Users of a welding robot often add a hose or lead of their own. This part guides it above the forearm.

Measured from the midpoint between its two fixing threads:
- Threads: M4, 44 mm apart in a fore-and-aft line, in the level top of an aluminium housing 6 mm thick.
- The top ends 31 mm to the right of the threads. Nothing may hang over that side, where a cover comes off.
- The hose, up to 32 mm thick, passes crosswise 96 mm forward and 128 mm up.
- It pulls with up to 100 N in any direction.
- Spatter and fume; no edge may cut the hose.
- Make 400 a year.

A foot, an upright and an eye can all come from one sheet with one bend, so this is laser-cut S355, 5 mm thick. It is tumbled to take the edges off and powder coated.

The foot is 74 mm long and 40 mm wide. The upright rises at its right edge, 28 mm from the screws and so inside the housing's side. A slanting strut leads forward to the eye, which has a 34 mm hole in a 54 mm disc.

The worst pull is sideways, across the sheet. At the strut's foot, 27 mm wide and about 125 mm from the eye, it gives 100 × 125 / (27 × 5² / 6) ≈ 111 MPa, a third of the steel's yield. The bend has a 10 mm inner radius.

CAD program (CadQuery, mm):

```python
"""Cable holder. x points forward, y to the left and z up from the housing's top; the midpoint between the threads is at x = -322, y = 0."""

import cadquery as cq

CLEARANCE = {3: 3.4, 4: 4.5, 5: 5.5, 6: 6.6, 8: 9, 10: 11, 12: 13.5, 16: 18}

HOLDER_SCREWS = (-344, -300)
HOLDER_T, HOLDER_R = 5, 10  # thickness, inner radius of the bend
HOLDER_FOOT, HOLDER_EYE, HOLDER_EYE_R = (-352, -278, 12, -28), (-226, 128), (27, 17)  # foot: x from and to, y of its toe and of the upright

(x0, x1, toe, heel), t, r = HOLDER_FOOT, HOLDER_T, HOLDER_R

foot = (
    cq.Workplane("YZ", origin=(x0, 0, 0))
    .moveTo(toe, 0)
    .lineTo(toe, t)
    .lineTo(heel + t + r, t)
    .tangentArcPoint((heel + t, t + r), relative=False)
    .lineTo(heel + t, 4 * t)
    .lineTo(heel, 4 * t)
    .lineTo(heel, t + r)
    .tangentArcPoint((heel + t + r, 0), relative=False)
    .close()
    .extrude(x1 - x0)
)

upright = cq.Workplane("XZ", origin=(0, heel, 0))
arm = upright.polyline([
    (x0, 4 * t),
    (x1, 4 * t),
    (x1, 30),
    (x1 - 12, 34),
    (HOLDER_EYE[0] + 6, HOLDER_EYE[1] - 6),
    (HOLDER_EYE[0] - 6, HOLDER_EYE[1] + 6),
    (x1 - 48, 34),
    (x0, 28),
]).close().extrude(-t)
for x, z, radius in ((x1, 30, 4), (x1 - 12, 34, 4), (x1 - 48, 34, 10), (x0, 28, 4)):
    arm = arm.edges(cq.selectors.NearestToPointSelector((x, heel + t / 2, z))).fillet(radius)

eye = upright.moveTo(*HOLDER_EYE).circle(HOLDER_EYE_R[0]).extrude(-t)
eye_hole = upright.moveTo(*HOLDER_EYE).circle(HOLDER_EYE_R[1]).extrude(-t)

result = (
    foot.union(arm.union(eye).cut(eye_hole))
    .copyWorkplane(cq.Workplane("XY", origin=(0, 0, t)))
    .pushPoints([(x, 0) for x in HOLDER_SCREWS])
    .hole(CLEARANCE[4], t)
)
```
